A robot's vertical arm slides through a carriage. Two lugs on the arm end its travel, and one piece on the carriage must hold what they strike, as well as the switch that gives the arm's reference.

Datum: x = 0 on the carriage's face toward the arm, with the arm toward -x; y = 0 in the arm's middle; z = 0 between the carriage's rails.

- The lower lug stops at z = 0, the upper at z = 108. Both cover x = -12, y = -41.7.
- Buffers: 20 mm in diameter, 20 mm long, with M6 studs 12 mm long
- Switch: M8x1 barrel. It looks along +y at a flag whose face passes at y = -26.9, and needs a 1 mm gap.
- Thrust on a buffer: up to 1.2 kN
- The carriage is 16 mm aluminium plate.
- 400 a year

Between the places where the two lugs stop there are 108 mm, and two buffers take 40 of them, so the block is 68 mm long. It is sawn from 25.4 x 22.2 mm aluminium bar, drilled, tapped and anodised.

Each end has a blind M6 thread for a buffer, 13 mm deep, on the line where the lugs come. The switch goes straight through the middle in its own M8x1 thread, so turning it sets the gap. The block's face ends at y = -29, which leaves 2 mm to the passing flag.

Two M8 screws, 24 mm apart, pass through to threads in the carriage. They lie either side of the switch with 3.5 mm of metal between, and just clear of the buffers' tap holes. The thrust acts only 12 mm from the carriage: 1.2 kN x 12 mm = 14 N m, which is little for two M8.

The part in CadQuery (millimetres):

```python
"""Arm stop. Holds the vertical buffers and the vertical axis' reference switch."""

import cadquery as cq

PITCH = {3: 0.5, 4: 0.7, 5: 0.8, 6: 1, 8: 1.25, 10: 1.5, 12: 1.75}
CLEAR = {3: 3.4, 4: 4.5, 5: 5.5, 6: 6.6, 8: 9, 12: 13.5, 16: 18}
BUFFER_STUD = 12
SENSOR_D = 8
Z_STOP_X, Z_STOP_Y, Z_STOP_Z, Z_STOP_SCREWS = 22.225, (-54.4, -29), (20, 88), 24
Z_BUFFER_X = -12


def tap_blind(body, plane, points, m, depth):
    """Blind threads; the tap drill goes three pitches further."""
    body = body.copyWorkplane(cq.Workplane(plane)).pushPoints(points).hole(m, depth)
    return (
        body.copyWorkplane(cq.Workplane(plane))
        .pushPoints(points)
        .hole(m - PITCH[m], depth + 3 * PITCH[m])
    )


Z_STOP_MID = (sum(Z_STOP_Y) / 2, sum(Z_STOP_Z) / 2)
Z_STOP_HOLES = [(Z_STOP_MID[0], Z_STOP_MID[1] + s * Z_STOP_SCREWS / 2) for s in (-1, 1)]

y, z = Z_STOP_MID
block = (
    cq.Workplane("XY")
    .box(Z_STOP_X, Z_STOP_Y[1] - Z_STOP_Y[0], Z_STOP_Z[1] - Z_STOP_Z[0])
    .translate((-Z_STOP_X / 2, y, z))
    .copyWorkplane(cq.Workplane("YZ"))
    .pushPoints(Z_STOP_HOLES)
    .hole(CLEAR[8])
    .copyWorkplane(cq.Workplane("XZ", origin=(0, Z_STOP_Y[0], 0)))
    .pushPoints([(Z_BUFFER_X, z)])
    .hole(SENSOR_D)
)
for end, s in zip(Z_STOP_Z, (-1, 1)):
    plane = cq.Plane(origin=(Z_BUFFER_X, y, end), xDir=(1, 0, 0), normal=(0, 0, s))
    block = tap_blind(block, plane, [(0, 0)], 6, BUFFER_STUD + 1)

result = block
```
